Design the cover that closes the wiring well under a drone's body and carries the power board. Datum: the well's centre, z = 0 at the body's underside, x toward the tail.

- The well is a hexagon, 116 mm across flats, with corners on the x axis. Four M3 threads lie at (±35, ±60.6). A 3 mm foam gasket works at 2 mm.
- The board's underside is at z = 4, with 3.2 mm holes at (±23.5, ±40.7). Bolt heads hang 7.4 mm below it.
- Two 7.5 mm leads leave at (20, ±10); their 12 mm lugs, whose live barrels end 9 mm below the board's underside, must pass. Their grommets fit a 14 mm hole in a 2 mm wall.
- Panel sockets, M16 at (-16, 0) and M10 at (-39, 0), clamp up to 4 mm.
- Stay above z = -17: angled plugs and the batteries are below.

Spray and wash water reach it, and condensation must get out. Plugs are pushed onto the board from above by hand. Yearly need: 4,000.

It has to be a lid, a socket panel and a board carrier at once, so one moulding in glass-filled nylon does all three.

The middle is a shallow tray with a 2 mm wall, which suits the grommets and both sockets. Its inner floor is at z = -7. The bolt heads end at 4 - 7.4 = -3.4, so 3.6 mm stays free under them. The lugs' barrels end at 4 - 9 = -5, 2 mm above the floor. The outside ends at z = -9, well above the limit.

Round the tray runs a flat flange for the gasket, with an ear at each screw. On each ear a boss 2 mm high stops on the body, so that the screws can't crush the foam.

Four posts, 6.8 mm across, lift the board to z = 4. They have 2.4 mm pilot holes for tapping screws, which saves inserts. The leads have 14 mm holes, wide enough for the lugs, and an 8 mm hole at the centre drains the tray.

Surface tension sets that drain's size. It can hold a column of 4 × 0.072 / (9810 × 0.002) = 0.015 m of clean water in a 2 mm hole, so with the 2 mm wall taken off, condensation could stand some 13 mm deep and drown the live lugs and bolt heads, which hang 2 mm and 3.6 mm above the floor. A 6 mm hole could still hold 4.9 mm, or 2.9 mm over the floor, and wet the lugs. The 8 mm hole holds 3.7 mm at most, or 1.7 mm over the floor, which is below both. But water also clings to a level floor, whatever the hole's size: it stands about 3 mm deep on nylon, and behind the drain's sharp rim up to 2 × √(0.072 / 9810) = 0.0054 m, so the drain alone can't keep the live parts dry. Its edge is 12 mm from the M16 socket's centre, clear of flange and nut. A hole this wide also lets splashes in, and spray reaches it in flight, when the board is live. So the lugs with their barrels, the bolt heads and the board's underside are to get a silicone conformal coating once the lugs are bolted on, and the batteries are to be unplugged before the drone is washed.

The model, in CadQuery:

```python
"""Board cover. A tray under the well, with posts for the distribution board; z = 0 is the flange's top, 2 mm below the body's underside, and four bosses stop on the body.
BODY_BOTTOM and BOARD_Z are heights from the arms' axes, which lie 42 mm above that underside."""

import math
import cadquery as cq

M3_CLEAR = 3.4
TAPPING_PILOT = 2.4
BODY_BOTTOM = -42
WELL_R = 58
WELL_POST_R = 70
WELL_POST_ANGLES = (60, 120, 240, 300)
SEAL_GAP = 2
COVER_R, COVER_DEPTH, COVER_WALL, COVER_BOSS_D = 58, 7, 2, 5.6
BOARD_Z = -38
BOARD_HOLE_R = 47
BOARD_HOLE_ANGLES = (60, 120, 240, 300)
MAIN_PADS = [(9, 10), (9, -10)]
MAIN_LUG_REACH = 11
GROMMET_HOLE, GROMMETS = 14, [(x + MAIN_LUG_REACH, y) for x, y in MAIN_PADS]             # wide enough for the lugs
SPRAY_SOCKET, SPRAY_SOCKET_D, DRAIN_D = (-16, 0), 16, 8      # an M12 power socket for the pump; a narrower drain could hold water up to the live lugs
METER_SOCKET, METER_SOCKET_D = (-39, 0), 10                  # an M8 socket for the flow meter


def polar(angle, r):
    """The point r along a bearing."""
    return r * math.cos(math.radians(angle)), r * math.sin(math.radians(angle))


def across_corners(apothem):
    return 2 * apothem / math.cos(math.radians(30))


def prism(top, top_apothem, bottom, bottom_apothem):
    """A hexagon that narrows downward, with plane sides."""
    depth = top - bottom
    draft = math.degrees(math.atan2(top_apothem - bottom_apothem, depth))
    plane = cq.Plane(origin=(0, 0, top), xDir=(1, 0, 0), normal=(0, 0, -1))
    return cq.Workplane(plane).polygon(6, across_corners(top_apothem)).extrude(depth, taper=draft)


WELL_POSTS = [polar(a, WELL_POST_R) for a in WELL_POST_ANGLES]
BOARD_HOLES = [polar(a, BOARD_HOLE_R) for a in BOARD_HOLE_ANGLES]
COVER_Z, COVER_FLANGE, COVER_EAR = BODY_BOTTOM - SEAL_GAP, WELL_R + 6, 7
POST_TOP = BOARD_Z - COVER_Z
POST_BOTTOM = 1 - COVER_DEPTH
PILOT_BOTTOM = COVER_WALL + 0.5 - COVER_DEPTH
CAVITY_R = COVER_R - 1 - COVER_WALL

# flange with ears and bosses
cover = (
    cq.Workplane("XY")
    .polygon(6, across_corners(COVER_FLANGE))
    .extrude(-COVER_WALL)
    .pushPoints(WELL_POSTS)
    .circle(COVER_EAR)
    .extrude(-COVER_WALL)
    .pushPoints(WELL_POSTS)
    .circle(COVER_BOSS_D / 2)
    .extrude(SEAL_GAP, taper=1)
)

# tray
cover = cover.union(prism(-1, COVER_R - 1, -COVER_DEPTH, COVER_R - 2))
cover = cover.cut(prism(0, CAVITY_R + 0.1, COVER_WALL - COVER_DEPTH, CAVITY_R - 0.8))

# board posts and their pilot holes
posts = (
    cq.Workplane("XY", origin=(0, 0, POST_BOTTOM))
    .pushPoints(BOARD_HOLES)
    .circle(6.8 / 2)
    .extrude(POST_TOP - POST_BOTTOM, taper=1)
)
pilots = (
    cq.Workplane("XY", origin=(0, 0, PILOT_BOTTOM))
    .pushPoints(BOARD_HOLES)
    .circle(TAPPING_PILOT / 2)
    .extrude(POST_TOP - PILOT_BOTTOM)
)
cover = cover.union(posts).cut(pilots)

# through holes
result = (
    cover
    .pushPoints(WELL_POSTS).circle(M3_CLEAR / 2).cutThruAll()
    .pushPoints(GROMMETS).circle(GROMMET_HOLE / 2).cutThruAll()
    .pushPoints([SPRAY_SOCKET]).circle(SPRAY_SOCKET_D / 2 + 0.1).cutThruAll()
    .pushPoints([METER_SOCKET]).circle(METER_SOCKET_D / 2 + 0.1).cutThruAll()
    .pushPoints([(0, 0)]).circle(DRAIN_D / 2).cutThruAll()
)
```
